Each rubber track of a small demolition machine turns round a free wheel at its front. Please design the wheel.

The belt wraps half round it, with its inner face at a radius of 86 mm. Two rows of guide lugs stand on that face, 44 mm apart inside. Between them the belt has a row of windows 24 mm wide on its centreline, for the drive sprocket. The wheel must carry the belt past these and stay between the lugs.

It runs on two sealed 6004 ball bearings (20 × 42 × 12 mm) on a fixed axle, held in a yoke 80 mm wide inside. When the machine tips over a kerb, its whole weight of 5.8 kN can rest on one wheel. Mud, grit and water are normal. Make it for 200 a year.

A solid disc of C45 with a hub, turned from one sawn slug, needs no welding and has no pockets to pack with mud. It weighs about 7 kg, which is acceptable low down at the front.

It is 172 mm across to fit the belt, and its rim is 40 mm wide. That leaves 2 mm to the lugs on each side and gives the belt 6 mm of flat rim on both sides of its windows. The rim's edges have 2 mm chamfers, so that a lug that touches slides off and doesn't climb.

Both ends of the hub are bored for a bearing, 12 mm deep and slightly under 42 mm, for a press fit. The 36 mm hole between them leaves a 3 mm shoulder behind each outer ring. With the machine's weight on the middle of the rim, each bearing carries 2.9 kN, against a static rating of about 5 kN. A kerb under one edge loads one bearing more. The flat rim ends 18 mm from the middle. In a plain disc the bearings' centres would lie 14 mm from it, so the nearer one would carry 5.8 × 32 / 28 = 6.6 kN. That is a third over its rating and can dent its races.

So the hub is 68 mm long and 56 mm across, and stands 14 mm out of each face, far inside the lugs. The bearings' centres lie 28 mm from the middle, and the nearer one carries 5.8 × 46 / 56 = 4.8 kN. For the hub the slug must be 70 mm long. In 180 mm bar that is 14 kg, and half of it is turned away.

The hub leaves 6 mm to the yoke on each side. The designer of the axle is asked for a collar 44 mm long between the inner rings, and for spacers 5.9 mm long between these rings and the yoke. The load on one edge still has to be tested.

The model, in build123d:

```python
"""Idler."""

from math import acos, sin, tan
from build123d import *

BELT_IN = 86
WHEEL_W = 40
HUB_D, HUB_L = 56, 68  # it sets the bearings apart, for a kerb under one edge of the rim
BEARING = (20, 42, 12)  # 6004, sealed on both sides


def rounded(before, corner, after, radius):
    """Start, middle and end of the arc that rounds a corner."""
    a, b = (before - corner).normalized(), (after - corner).normalized()
    half = acos(a.dot(b)) / 2
    return corner + a * radius / tan(half), corner + (a + b).normalized() * radius * (1 / sin(half) - 1), corner + b * radius / tan(half)


def path(corners, closed=False):
    points = [Vector(*c[:2]) for c in corners]
    runs = [rounded(points[k - 1], p, points[(k + 1) % len(points)], c[2]) if len(c) > 2 else (p,) for k, (p, c) in enumerate(zip(points, corners))]
    with BuildLine() as line:
        for k, run in enumerate(runs):
            if k or closed:
                Line(runs[k - 1][-1], run[0])
            if len(run) > 1:
                ThreePointArc(*run)
    return line.wire()


def outline(corners):
    with BuildSketch() as sketch:
        make_face(path(corners, closed=True).edges())
    return sketch.sketch


def spin(section, mode=Mode.ADD):
    """Revolves a half section of (radius, z) corners."""
    revolve(Plane.XZ * outline(section), Axis.Z, mode=mode)


def turned(section):
    with BuildPart() as part:
        spin(section)
    return part.part


d = 2 * BELT_IN

seat, wide = (BEARING[1] - 0.02) / 2, BEARING[2]  # N7
start, end = (WHEEL_W - HUB_L) / 2, (WHEEL_W + HUB_L) / 2  # of the hub; the rim starts at z = 0

result = turned([(d / 2 - 2, 0), (d / 2, 2), (d / 2, WHEEL_W - 2), (d / 2 - 2, WHEEL_W), (HUB_D / 2, WHEEL_W), (HUB_D / 2, end - 1), (HUB_D / 2 - 1, end),
               (seat + 0.5, end), (seat, end - 0.5), (seat, end - wide),
               (seat - 3, end - wide), (seat - 3, start + wide), (seat, start + wide), (seat, start + 0.5), (seat + 0.5, start),
               (HUB_D / 2 - 1, start), (HUB_D / 2, start + 1), (HUB_D / 2, 0)])
```
